- Gathers the air that leaves one side of a fuel cell stack and leads it down through a deck: about 0.07 m³/s, damp and some 20 K above the surroundings.
- Datum: the stack's middle; x toward the duct, y along the stack, z up, in mm.
- Cells: 196 long, 182 high.
- End plates: 184 high, reaching x = 32; ears within z = ±25 reach x = 41, inner faces at y = ±100.4, M3 shoulder screws at x = 37, z = ±18.5. A foam pad, 2 thick when squeezed, lies at each ear.
- Steel bands, 0.38 thick and 49 wide, join the end plates over the stack's top and bottom.
- Deck: top at z = −102.4, with a vent of 46 × 220 centred at x = 62. Foam, 8 thick when free, seals the gap.
- A gas cylinder's cradle begins at x = 104.
- A 4 mm purge tube lets hydrogen into the stream.
- Ten a year.

Air joins the stream all the way down the stack, so the duct must grow toward its foot. It is 33 mm deep at the top and 57 mm at the bottom, where it ends at x = 89. It also flares lengthwise to suit the 220 mm vent. That flare begins at z = −30, below the end plates' ears.

Such a shape would need a costly mould; ten a year are printed in PA12, with 1.6 mm walls.

A flange of 61 × 252 mm surrounds the vent opening and ends 11.5 mm short of the cradle. It stops 5.6 mm above the deck, which squeezes the 8 mm foam by 30%. Thin lips reach over the stack's top and bottom. Bosses at the ears take threaded inserts for the shoulder screws.

The purge tube enters through one of two 4.5 mm holes, low in the end walls, where most of the air passes and thins the hydrogen. Each end also has a small plug holder.

CAD program (build123d, mm):

```python
"""Exhaust duct."""

from build123d import *

CLEAR = {3: 3.4, 4: 4.5, 5: 5.5, 6: 6.6}
UP = (0, 0, 1)
BACK = (0, 1, 0)
ON_FACE = (Align.CENTER, Align.CENTER, Align.MIN)
VENT_X = 100
VENT_W = 46
VENT_L = 220
STACK_X = 162
PACK_L = 196
COLLECTOR_T = 0.61
INSULATOR_FLOOR = 1.8
COLLECTOR_Y = PACK_L / 2 + COLLECTOR_T
PLATE_Y = COLLECTOR_Y + INSULATOR_FLOOR
PLATE_H = 184
EAR_H = 50
EAR_FILLET = 3.5
EAR_X = 37
EAR_Z = 18.5
LENGTH_PLAY = 2  # gap at each ear, which takes up the scatter of a stack's length
DUCT_WALL, DUCT_LIP, DUCT_FROM, DUCT_H = 1.6, 10, 32.3, 188.6
DUCT_Y = PLATE_Y - LENGTH_PLAY
EXHAUST_TOP, EXHAUST_FOOT, EXHAUST_FLARE, PURGE_WAY, HOLDER_Z = 65, 89, 125, (45, -36), 54
FLANGE_W = 61
FLANGE_L = 252
FLANGE_T = 2.5
VENT_R = 10


def seat(at, way=UP):
    """A place whose Z points the given way."""
    return Plane(origin=at, z_dir=way).location


def corners(w, h):
    return [(x * w / 2, y * h / 2) for x, y in ((1, 1), (-1, 1), (-1, -1), (1, -1))]


def boss(d, at, way, length, mode=Mode.ADD):
    with Locations(seat(at, way)):
        Cylinder(d / 2, length, align=ON_FACE, mode=mode)


def hole(d, at, way, depth):
    boss(d, at, way, depth, Mode.SUBTRACT)


def block(size, at=(0, 0, 0), r=0, mode=Mode.ADD):
    """A block that stands on the point, with its upright edges rounded."""
    with BuildSketch(Plane(origin=at)) as plan:
        RectangleRounded(size[0], size[1], r) if r else Rectangle(size[0], size[1])
    extrude(plan.sketch, size[2], mode=mode)


def duct_fittings():
    """Lips that lap over the stack's bands and end plates, bosses for inserts, and a plug holder at each end."""
    lap = PLATE_H / 2 - EAR_H / 2 - EAR_FILLET - 1
    for s, z in corners(2, 2 * EAR_Z):
        block((9, 7, 9), (EAR_X, s * (DUCT_Y - 4), z - 4.5))
        hole(4, (EAR_X, s * DUCT_Y, z), (0, -s, 0), 6)
    for s in (-1, 1):
        for z in (-PLATE_H / 2, PLATE_H / 2 - lap):
            block((DUCT_WALL, 6, lap), (DUCT_FROM + DUCT_WALL / 2, s * PLATE_Y, z))
        block((10, 10, 32), (EAR_X + 0.5, s * (PLATE_Y + 2), HOLDER_Z - 8))
        block((7, 8, 22), (EAR_X + 0.5, s * (PLATE_Y + 4), HOLDER_Z - 3), mode=Mode.SUBTRACT)
    for z in (-DUCT_H / 2, DUCT_H / 2 - DUCT_WALL):
        block((DUCT_FROM - DUCT_LIP, 2 * DUCT_Y - 1.2, DUCT_WALL), ((DUCT_FROM + DUCT_LIP) / 2, 0, z))


def exhaust_body(wall):
    """The exhaust duct's skin, or the room inside it: it swells toward the cylinder and flares at both ends on its way down."""
    top, foot, y = DUCT_H / 2 - wall, -DUCT_H / 2, DUCT_Y - wall
    with BuildPart() as body:
        with BuildSketch(Plane.XZ):
            with BuildLine():
                Polyline((EXHAUST_FOOT - wall, -75), (EXHAUST_FOOT - wall, foot), (DUCT_FROM + wall, foot), (DUCT_FROM + wall, top), (EXHAUST_TOP - wall, top), (EXHAUST_TOP - wall, 5))
                Bezier((EXHAUST_TOP - wall, 5), (EXHAUST_TOP - wall, -45 - wall), (EXHAUST_FOOT - wall, -50 - wall), (EXHAUST_FOOT - wall, -75))
            make_face()
        extrude(amount=EXHAUST_FLARE + 5, both=True)
        with BuildSketch(Plane.YZ):
            with BuildLine():
                flare = EXHAUST_FLARE - 1.2 * wall
                Polyline((y, -30), (y, top + 5), (-y, top + 5), (-y, -30))
                for s in (-1, 1):
                    Bezier((s * y, -30), (s * y, -60 - wall), (s * (flare - 5), -75 - wall), (s * flare, foot - 5))
                Line((-flare, foot - 5), (flare, foot - 5))
            make_face()
        extrude(amount=EXHAUST_FOOT + 5, both=True, mode=Mode.INTERSECT)
        fillet([e for e in body.edges() if e.bounding_box().min.X > EXHAUST_TOP - 3 and e.bounding_box().size.Z > 1], 9 - wall)
    return body.part


with BuildPart() as duct:
    add(exhaust_body(0))
    add(exhaust_body(DUCT_WALL), mode=Mode.SUBTRACT)
    block((2 * DUCT_WALL + 1, PACK_L - 4, DUCT_H - 8), (DUCT_FROM, 0, 4 - DUCT_H / 2), mode=Mode.SUBTRACT)
    duct_fittings()
    with BuildSketch(Plane((STACK_X - VENT_X, 0, -DUCT_H / 2))):
        RectangleRounded(FLANGE_W, FLANGE_L, 4)
        RectangleRounded(VENT_W, VENT_L, VENT_R, mode=Mode.SUBTRACT)
    extrude(amount=-FLANGE_T)
    for s in (-1, 1):
        block((26, 3, 2), ((DUCT_FROM + EXHAUST_TOP) / 2 - 3, s * (DUCT_Y - 3), DUCT_H / 2), r=1)  # a rib along each upper end
    hole(CLEAR[4], (PURGE_WAY[0], -EXHAUST_FLARE, PURGE_WAY[1]), BACK, 2 * EXHAUST_FLARE)  # purged hydrogen is thinned in the exhaust air

result = duct.part
```
